Two of these parts, 36 mm apart, carry the rollers inside each rubber track of a robot. There are four in a robot and 200 a year. Datum: the middle of the frame at axle height; x along the track, z up, in mm.

1. Four lower roller hubs with 34 spigots: x ±41 and ±136, z −83.
2. Two upper rollers, also on 34 spigots: x ±117, z 93. They slide 11 down and 32 up, along lines that lean outward by 10°. Two bars with 10 × 6 tenons guide each, 37 and 55 below the roller.
3. Spacers with 10 spigots for the hull bolts: (0, 76), (0, −20), (±76, −20).
4. M4 ties: (±115, −62), (±88, 74).
5. Track lugs pass below with their tops at z −108. Between rollers a stair edge may lift them by 30.
6. One roller may take 380 N, shared by two frames. Mud and rain.

All interfaces lie in one plane, so this is a flat laser-cut plate of 4 mm 5052, powder-coated against mud. It is symmetrical about its middle, so one pattern serves all four places.

Each lower hub sits in a 34.3 mm hole inside a round ear of 22 mm radius. That leaves nearly 5 mm of metal round the hole and 3 mm above the lugs. Half of 380 N on 34 × 4 mm is only 1.4 MPa. Between the ears the lower edge rises to z −71, which is 37 mm above the lugs, so a stair edge can lift them without touching.

The upper hubs drop into notches 35 mm wide that are open at the top and lean by 10°, so the rollers can rise freely. Slots of 10.4 × 6.4 mm take the guide bars' tenons. Square windows and narrow slots remove metal between the bolts.

The part in CadQuery (millimetres):

```python
"""Side frame, drawn flat: y here is the brief's z, and the thickness runs along z from 0 to 4."""

import math
import cadquery as cq

CLEAR = {2: 2.4, 2.5: 2.9, 3: 3.4, 4: 4.5, 5: 5.5, 6: 6.6, 8: 9.0}
PLATE = 4
AXLE_Z = 134
TRACK_BAND = 8
TRACK_RIB = (10, 7, 4)
ROLLER_D = 78
ROAD_Z = TRACK_RIB[2] + TRACK_BAND + ROLLER_D / 2
ROAD_WHEELS = [(x, ROAD_Z - AXLE_Z) for x in (-136, -41, 41, 136)]  # from the frame's middle, at axle height
UPPER_X, UPPER_UP = 117, 93
FRAME_TOP, FRAME_EAR, SCALLOP_UP = 84, 22, 12  # between its ears the frame's lower edge stands above the axles, clear of lugs that a stair's nose lifts
FRAME_BOLTS = [(0, 76), (-76, -20), (0, -20), (76, -20)]
FRAME_TIES = [(side * x, z) for side in (1, -1) for x, z in ((115, -62), (88, 74))]  # behind the wheels
SPACER_SPIGOT = 10
ROLLER_SPIGOT = 34
SLIDE_LEAN = 10
SLIDE_DOWN = 11
GUIDE_DOWN = 37
JACK_DOWN = 55
JACK_BAR = (22, 10, 6)


def polar(radius, degrees, about=(0, 0)):
    return (about[0] + radius * math.cos(math.radians(degrees)), about[1] + radius * math.sin(math.radians(degrees)))


HUB_HOLE = ROLLER_SPIGOT + 0.3


def on_slide(down):
    return polar(-down, 90 - SLIDE_LEAN, (UPPER_X, UPPER_UP))


def make_side_frame():
    inner, end = ROAD_WHEELS[2:]
    axle = end[1]
    edge = axle + SCALLOP_UP
    reach = FRAME_EAR + SCALLOP_UP  # from an ear's middle to where its fillet meets the lower edge
    frame = (
        cq.Workplane("XY")
        .moveTo(0, FRAME_TOP)
        .lineTo(UPPER_X + 26, FRAME_TOP)
        .lineTo(UPPER_X + 26, 70)
        .lineTo(128, 50)
        .threePointArc((114, 0), (128, -50))
        .lineTo(*polar(FRAME_EAR, 55, end))
        .threePointArc((end[0], axle - FRAME_EAR), (end[0] - FRAME_EAR, axle))
        .tangentArcPoint((end[0] - reach, edge), relative=False)
        .lineTo(inner[0] + reach, edge)
        .tangentArcPoint((inner[0] + FRAME_EAR, axle), relative=False)
        .threePointArc((inner[0], axle - FRAME_EAR), (inner[0] - FRAME_EAR, axle))
        .tangentArcPoint((inner[0] - reach, edge), relative=False)
        .lineTo(0, edge)
        .close()
        .extrude(PLATE)
    )

    # the upper roller's hub sinks into this notch
    notch = HUB_HOLE + 0.7
    frame = (
        frame.pushPoints([on_slide(0)])
        .slot2D(2 * SLIDE_DOWN + notch, notch, 90 - SLIDE_LEAN)
        .cutBlind(PLATE)
        .edges("|Z and >Y and (not <X)")
        .fillet(3)
    )

    jack_slots = (
        cq.Sketch()
        .push([on_slide(GUIDE_DOWN), on_slide(JACK_DOWN)])
        .rect(JACK_BAR[1] + 0.4, JACK_BAR[2] + 0.4, angle=-SLIDE_LEAN)
    )
    frame = frame.cut(cq.Workplane("XY").placeSketch(jack_slots).extrude(PLATE))

    window = (
        cq.Workplane("XY")
        .center(37, 50)
        .rect(40, 40)
        .extrude(PLATE)
        .edges("|Z")
        .fillet(2)
    )
    frame = frame.cut(window)

    for at, length, turn in (((37, -6), 40, 0), ((93, -5), 38, 110), ((91, 41), 32, 114), ((80, -50), 32, 0)):
        frame = frame.cut(cq.Workplane("XY").pushPoints([at]).slot2D(length, 7, turn).extrude(PLATE))

    frame = frame.cut(
        cq.Workplane("XY")
        .pushPoints([(FRAME_BOLTS[-1][0], FRAME_BOLTS[-1][1] - 12)])
        .circle(2.5)
        .extrude(PLATE)
    )
    frame = frame.mirror("YZ", union=True)

    for spots, hole in ((ROAD_WHEELS, HUB_HOLE), (FRAME_BOLTS, SPACER_SPIGOT + 0.3), (FRAME_TIES, CLEAR[4])):
        frame = frame.cut(cq.Workplane("XY").pushPoints(spots).circle(hole / 2).extrude(PLATE))
    return frame


result = make_side_frame()
```
